This shaft joins a gear motor to a drive wheel of a robotic mower and carries the wheel. Distances run outward from the gearbox's face.

- **Gearbox output:** a hexagon, 6.94 across flats, from 7 to 18.
- **Bearings:** two 6001, 12 × 28 × 8, at 14 to 22 and 37 to 45, pressed into a plastic housing.
- **Lip seal:** for a 15 mm shaft, at 46.5 to 53.5, pushed in from outside once the shaft is in its housing.
- **Wheel:** its hub has a hexagonal hole, 12.15 across flats, from 64 to 86. A 3 mm web with a 6.5 mm hole closes its outer end, and the wheel must come off from outside.

Torque is 5 N m, with peaks of 10 N m both ways. If the mower drops on one wheel, 400 N acts across the shaft at 86. It must not move along its axis. The outer end sees wet grass and hose water. 20,000 a year.

Bearing seats and a seal land must run true to each other, so the shaft is turned from bar. Stainless 303 cuts well and does not rust under the seal lip.

The drop bends it most at the outer bearing: 400 N × 45 mm = 18 N m. On 12 mm that is 106 MPa, below the steel's 190 MPa proof stress. The shaft is solid there; both end holes stop short of it.

The inner end has a 7 mm hexagon socket, 11 mm deep, which overlaps the gearbox's hexagon by 10 mm. A groove of 11.5 mm beside the inner bearing takes a circlip. On the other side the step up to the 15 mm land rests on the outer bearing, so the shaft is held both ways. 

Outside, a 12 mm hexagon drives the wheel, and an M6 thread, 16 mm deep, lets one screw clamp the web against the shaft's end.

The seal comes on over the hexagon, and a sharp outer edge on the 15 mm land would cut its lip. So the land ends in a smooth 20° chamfer, from 60.5 to 62, down to 13.9 mm, just above the hexagon's corners at 13.86 mm. While the seal goes on, a thin sleeve with a tapered nose and a 14 mm bore covers those corners and ends on the chamfer.

CAD program (build123d, mm):

```python
"""Wheel shaft. Journal for two 6001 bearings, a land for the seal and a 12 mm hexagon for the wheel; its origin is the inner end, 8 mm outward from the gearbox's face, and z points outward.

The values named _X count from the mower's middle, where the gearbox's face is at 112."""

from build123d import *

DRAFT = 1
WHEEL_X = 198
GEARBOX_HEX = 7
SHAFT_X = 120
INNER_BEARING_X = 126
OUTER_BEARING_X = 149
HEX_X = 174
WHEEL_HEX = 12
CUT, KEEP = Mode.SUBTRACT, Mode.INTERSECT


def outline(points):
    """A polygon; a third number rounds that corner."""
    area = sum(a[0] * b[1] - b[0] * a[1] for a, b in zip(points, points[1:] + points[:1]))
    with BuildSketch() as flat:
        Polygon(*[p[:2] for p in (points if area > 0 else points[::-1])], align=None)
        for x, y, r in (p for p in points if len(p) == 3):
            fillet(flat.vertices().sort_by_distance((x, y, 0))[0], r)
    return flat.sketch


def hexagon(across):
    with BuildSketch() as flat:
        RegularPolygon(across / 2, 6, major_radius=False)
    return flat.sketch


def drawn(sketch, z0, z1, draft=DRAFT, on=Plane.XY):
    """The sketch at z0, extruded to z1 and drawn in by the draft."""
    faces, way = [f if f.normal_at().Z > 0 else -f for f in sketch.faces()], Vector(0, 0, abs(z1 - z0))
    solids = [Solid.extrude_taper(f, way, draft) if draft else Solid.extrude(f, way) for f in faces]
    return [(s if z1 > z0 else s.mirror(Plane.XY)).moved(on.location * Pos(0, 0, z0)) for s in solids]


def pad(sketch, z0, z1, draft=DRAFT, on=Plane.XY, mode=Mode.ADD):
    add(drawn(sketch, z0, z1, draft, on), mode=mode)


def pocket(sketch, z0, z1, draft=DRAFT, on=Plane.XY):
    pad(sketch, z0, z1, draft, on, CUT)


def turned(profile, mode=Mode.ADD, at=(0, 0, 0)):
    """A profile (radius, height), revolved about an upright axis."""
    revolve(Pos(at) * (Plane.XZ * outline(profile)), Axis(at, (0, 0, 1)), mode=mode)


SHAFT_L, SHAFT_COLLAR, SHAFT_GROOVE = WHEEL_X - SHAFT_X, OUTER_BEARING_X + 8 - SHAFT_X, INNER_BEARING_X - 1.1 - SHAFT_X
SHAFT_SOCKET, SHAFT_TAP = 11, 16
SEAL_LEAD_D, SEAL_LEAD = 13.9, 1.5  # smooth 20 degree chamfer that spreads the seal's lip; it ends just above the hexagon's corners, which a sleeve covers meanwhile

with BuildPart() as shaft:
    turned([(0, 0), (5.5, 0), (6, 0.5), (6, SHAFT_GROOVE), (5.75, SHAFT_GROOVE), (5.75, SHAFT_GROOVE + 1.1), (6, SHAFT_GROOVE + 1.1), (6, SHAFT_COLLAR), (7, SHAFT_COLLAR), (7.5, SHAFT_COLLAR + 1.2), (7.5, HEX_X - SHAFT_X - SEAL_LEAD), (SEAL_LEAD_D / 2, HEX_X - SHAFT_X), (0, HEX_X - SHAFT_X)])
    with BuildPart():
        pad(hexagon(WHEEL_HEX), HEX_X - SHAFT_X, SHAFT_L, 0)
        turned([(0, 0), (7.5, 0), (7.5, SHAFT_L - 1.8), (5.7, SHAFT_L), (0, SHAFT_L)], KEEP)
    pocket(hexagon(GEARBOX_HEX), 0, SHAFT_SOCKET, 0)
    turned([(0, 0), (3.5, 0), (3.5, SHAFT_SOCKET + 2), (0, SHAFT_SOCKET + 3.3)], CUT)
    turned([(0, SHAFT_L), (3, SHAFT_L), (3, SHAFT_L - SHAFT_TAP), (2.5, SHAFT_L - SHAFT_TAP), (2.5, SHAFT_L - SHAFT_TAP - 3), (0, SHAFT_L - SHAFT_TAP - 3.9)], CUT)  # M6

result = shaft.part
```
